Please design the hand lever that locks a removable dispensing head onto a laboratory robot.

Datum: the pivot axis, where it leaves the mount's vertical side face. A steel shaft, 7.96 mm in diameter, stands 10 mm out of that face and must turn with the lever; a 3 mm hardened pin crosses it 6.5 mm out, square to the lever's arm. A wave washer, 8 × 14 mm and 0.6 mm high when fitted, lies on the face. A 3 mm stop pin stands 3.5 mm out of the face, 8.8 mm from the axis. Locked, the arm points 40° forward of straight down, with the stop pin 27.5° above it; unlocked, the arm is 55° higher, near horizontal. The pin must end the swing both ways.

Locking takes about 25 N at 45 mm. The head slides out sideways under the lever, its top 7.5 mm below the axis and its side 0.5 mm out of the mount's face, and the locked lever must bar it. Room: 60 mm forward, 12 mm back, 13 mm above the axis. 300 a year.

The hand force is small: 25 N at 45 mm is 1.1 N·m. Milled and anodised 6061 carries that easily and feels clean in the hand.

The arm is 14 mm wide and reaches 51 mm from the axis. Locked, it reaches about 43 mm below the axis, right across the head's way out. Its back lies 1 mm from the mount's face, which clears the head's side by 0.5 mm. Unlocked, its upper corner rises about 11 mm, inside the 13 mm allowed. The hub is round, with a 7 mm radius, which clears the passing head by 0.5 mm.

The stop is an arc-shaped track in the back, 3.1 mm wide, swept over 55°, so one pin ends both directions. It reaches 4 mm from the mount's face, which clears the pin's 3.5 mm. Its inner edge lies 7.25 mm from the axis, so it misses the 14 mm boss that bears on the wave washer.

The bore is 8.01 mm. The cross hole is 2.98 mm, a press fit, so the lever itself holds the pin. The outer edges have a 1.5 mm chamfer for the fingers.

The model, in build123d:

```python
"""Head lock. Pinned to the shaft. Turned down, it also bars the head's way out.

The origin is on the pivot axis, in the mount's side face; z points out of that face, and x along the arm.
"""

import math
from build123d import *

SEAT = 0.01
TIGHT = -0.02
LEVER = (51, 14, 10)
LEVER_SWING = 55
LEVER_PIN = 8.8
SMALL_PIN, LEVER_PIN_DEPTH, CROSS_PIN, CROSS_PIN_Z, WAVE_WASHER = (3, 12), 8.5, (3, 14), 6.5, (8.2, 14, 0.6)
CAM_BORES = (10 + SEAT, 8 + SEAT)
LEFT, RIGHT, FRONT, BACK, DOWN, UP = (Vector(v) for v in ((-1, 0, 0), (1, 0, 0), (0, -1, 0), (0, 1, 0), (0, 0, -1), (0, 0, 1)))
AXES = {"x": (Plane.YZ, RIGHT), "y": (Plane.XZ, BACK), "z": (Plane.XY, UP)}


def seat(at, up, along=None):
    """The place whose z points along up."""
    return Plane(at, along or (BACK if abs(Vector(up).X) > 0.5 else RIGHT), up).location


def outline(*corners):
    """A closed sketch through corners (u, v), or (u, v, radius) where they are round."""
    with BuildSketch(mode=Mode.PRIVATE) as sketch:
        with BuildLine():
            ends = []
            for before, corner, after in zip(corners[-1:] + corners[:-1], corners, corners[1:] + corners[:1]):
                at, radius = Vector(corner[:2]), corner[2] if len(corner) > 2 else 0
                back, on = (Vector(before[:2]) - at).normalized(), (Vector(after[:2]) - at).normalized()
                reach = radius / math.tan(math.radians(back.get_angle(on)) / 2)
                ends.append((at + back * reach, at + on * reach))
                if radius:
                    TangentArc(*ends[-1], tangent=-back)
            for (_, start), (end, _) in zip(ends, ends[1:] + ends[:1]):
                if (end - start).length > 1e-6:
                    Line(start, end)
        make_face()
    return sketch.face()


def disc(at, d):
    return Pos(*at) * Face(Wire.make_circle(d / 2))


def prism(axis, span, *sketches, mode=Mode.ADD):
    """Extrudes sketches over a span of one axis; they are drawn on the other two, in the order x, y, z."""
    plane, way = AXES[axis]
    return extrude([Pos(way * span[0]) * (plane * sketch) for sketch in sketches], span[1] - span[0], way, mode=mode)


def turned(*corners, mode=Mode.ADD):
    """Revolves an outline of (radius, z) about z."""
    return revolve(Plane.XZ * outline(*corners), Axis.Z, mode=mode)


def holes(points, way, *steps, start=0, point=False, angle=140):
    """Stepped holes from each point along a way; a step is (diameter, depth), or (diameter, depth, diameter at its end)."""
    corners, depth = [(0, start)], start
    for d, end, *taper in steps:
        corners += [c for c in ((d / 2, depth), ((taper or [d])[0] / 2, end)) if c != corners[-1]]
        depth = end
    corners.append((0, depth + point * corners[-1][0] / math.tan(math.radians(angle / 2))))
    with BuildPart(mode=Mode.PRIVATE) as drill:
        turned(*corners)
    with Locations(*(seat(p, way) for p in points)):
        add(drill.part, mode=Mode.SUBTRACT)


(length, width, thick), washer = LEVER, WAVE_WASHER[2]
with BuildPart() as lever:
    prism("z", (1, thick), outline((-width / 2, -width / 2, width / 2), (length, -width / 2, 2), (length, width / 2, 2), (-width / 2, width / 2, width / 2)))
    chamfer(lever.faces().sort_by(Axis.Z)[-1].edges(), 1.5)
    prism("z", (washer, 1), disc((0, 0), width))
    holes([(0, 0, thick)], DOWN, (CAM_BORES[1], thick))
    holes([(0, -width / 2, CROSS_PIN_Z)], BACK, (CROSS_PIN[0] + TIGHT, width))
    with BuildSketch():  # the stop pin runs in it, and ends the swing both ways
        with BuildLine(mode=Mode.PRIVATE) as track:
            CenterArc((0, 0), LEVER_PIN, -LEVER_SWING / 2, LEVER_SWING)
        SlotArc(track.edge(), SMALL_PIN[0] + 0.1)
    extrude(amount=SMALL_PIN[1] - LEVER_PIN_DEPTH + 0.5, mode=Mode.SUBTRACT)

result = lever.part
```
